- Job: spread the pull of an ankle strap over the back of the lower leg, above the heel.
- It lies inside the strap and stays with it when the strap is opened.
- Its middle sits 12 mm above the strap's middle.
- Strap: 38 mm wide, bowed to an inner radius of 58.5 mm, with about 135 mm of free length between the brace's struts.
- The strap pulls the leg forward with 60 N at worst.
- The tendon behind the ankle must not feel the strap's upper edge.
- Needed: 20 a year, for indoor use against skin or a sock.

A bare strap would press with a hard edge. The pad is 56 mm high against the strap's 38 mm and is sewn on 12 mm above the strap's middle, so it reaches 21 mm past the upper edge and softens the step there. At the bottom the strap's last 3 mm stay bare. Along the strap it is 84 mm long at half its thickness and 88 mm on the strap's face, which covers the back of the leg and leaves about 24 mm of strap free at each end to be pulled through the struts.

The strap backs only 35 mm of the pad's height, and the soft foam beyond it carries little. Over that height and the pad's chord of about 73 mm, 60 N comes to 60 / (73 × 35) = 0.023 N/mm².

I cut it from 5 mm foam sheet and form it hot to the strap's bow, 58.5 mm outside and 53.5 mm inside. A flat pad would pucker on its inner face when sewn to a curved strap. A plain rectangle is enough, since nothing else touches it.

CAD program (CadQuery, mm):

```python
"""Heel pad."""

import math
import cadquery as cq

SHEET = 3
FOAM = 5
STRAP_T = 1.2
ANKLE_IN = 52
SHIN_REAR = 10
STRAP_DEPTH = {"upper": 58, "lower": 46, "calf": 66, "ankle": 46}  # behind the struts' axis
HEEL_PAD_W = 84
HEEL_PAD_H = 56


def strap_arc(inner_x, edge_y, depth):
    """The centre's y and the inner radius of a strap's bow."""
    half, rise = inner_x + SHEET / 2, depth - edge_y - STRAP_T
    radius = (half ** 2 + rise ** 2) / (2 * rise)
    return depth - radius, radius


HEEL_CENTRE, HEEL_R = strap_arc(ANKLE_IN, SHIN_REAR, STRAP_DEPTH["ankle"])
HEEL_SWEEP = math.degrees(HEEL_PAD_W / (HEEL_R - FOAM / 2))

pad = (
    cq.Workplane("XZ")
    .center(HEEL_R - FOAM / 2, 0)
    .rect(FOAM, HEEL_PAD_H)
    .center(-(HEEL_R - FOAM / 2), 0)
    .revolve(HEEL_SWEEP, (0, 0, 0), (0, 1, 0))
    .rotate((0, 0, 0), (0, 0, 1), 90 - HEEL_SWEEP / 2)
)

result = pad
```
